When a robot joint overruns its range, a pin on the moving housing strikes a crash damper and must stop the arm without bending. The housing is cast aluminium, with a boss 92 mm across and 82 deep for the pin's seat. At one joint the reducer's recess, 28 mm deep from the boss's face, cuts into the boss to 27 mm from the pin's axis; at the other the housing's outside lies 39 mm from that axis. Both lie beside the damper's line of push. Measured from the boss's face, the pin reaches into a groove 36 mm wide whose floor is 34 mm away, and the damper pushes square to the pin with 45 kN, centred 21.5 mm from the face. Two joints of each robot use one, so 300 are needed a year.

The groove allows a head of 32 mm diameter and 32 mm length, with 2 mm free at each side and at the end. Bending at its root is 45,000 x 21.5/(π x 32³/32) = 300 MPa. Plain S355 would have little left, so I turn the pin from 42CrMo4. A 1.5 mm radius eases the root.

The soft side is the aluminium. A shank of 40 mm, 70 deep, presses on its seat with at most 45,000/(40 x 70) x (4 + 6 x 21.5/70) = 94 MPa. Kept at the head's 32 mm it would be 117. The boss still has 26 mm of wall in the way of the push. Beside the pin there is less: 7 mm toward the reducer's recess, over the first 28 mm of depth, and 19 mm toward the outside of the other joint's housing.

The shank is 0.08 mm under the bore, which leaves room for retaining compound. A press fit would add its own stress to the casting. Chamfers of 1 mm at both ends finish it.

The part in OpenSCAD (millimetres):

```openscad
// Stop pin.

$fn = 96;

LEAD_IN = 0.5;
RETAINED = 0.08;  // off the diameter of a pin that is set with retaining compound
PIN_HEAD = [32, 32];
PIN_SHANK = [40, 70];
CHAMFER = 1;
FILLET = 1.5;

module stop_pin_profile(shank, head) {
    r = (shank[0] - RETAINED) / 2;
    head_r = head[0] / 2;
    polygon(concat(
        [
            [0, -shank[1]],
            [r - CHAMFER, -shank[1]],
            [r, -shank[1] + CHAMFER],
            [r, -LEAD_IN],
            [r - LEAD_IN, 0]
        ],
        // fillet between the shoulder and the head
        [for (a = [270 : -360 / $fn : 180])
            [head_r + FILLET + FILLET * cos(a), FILLET + FILLET * sin(a)]],
        [
            [head_r, head[1] - CHAMFER],
            [head_r - CHAMFER, head[1]],
            [0, head[1]]
        ]
    ));
}

rotate_extrude()
    stop_pin_profile(PIN_SHANK, PIN_HEAD);
```
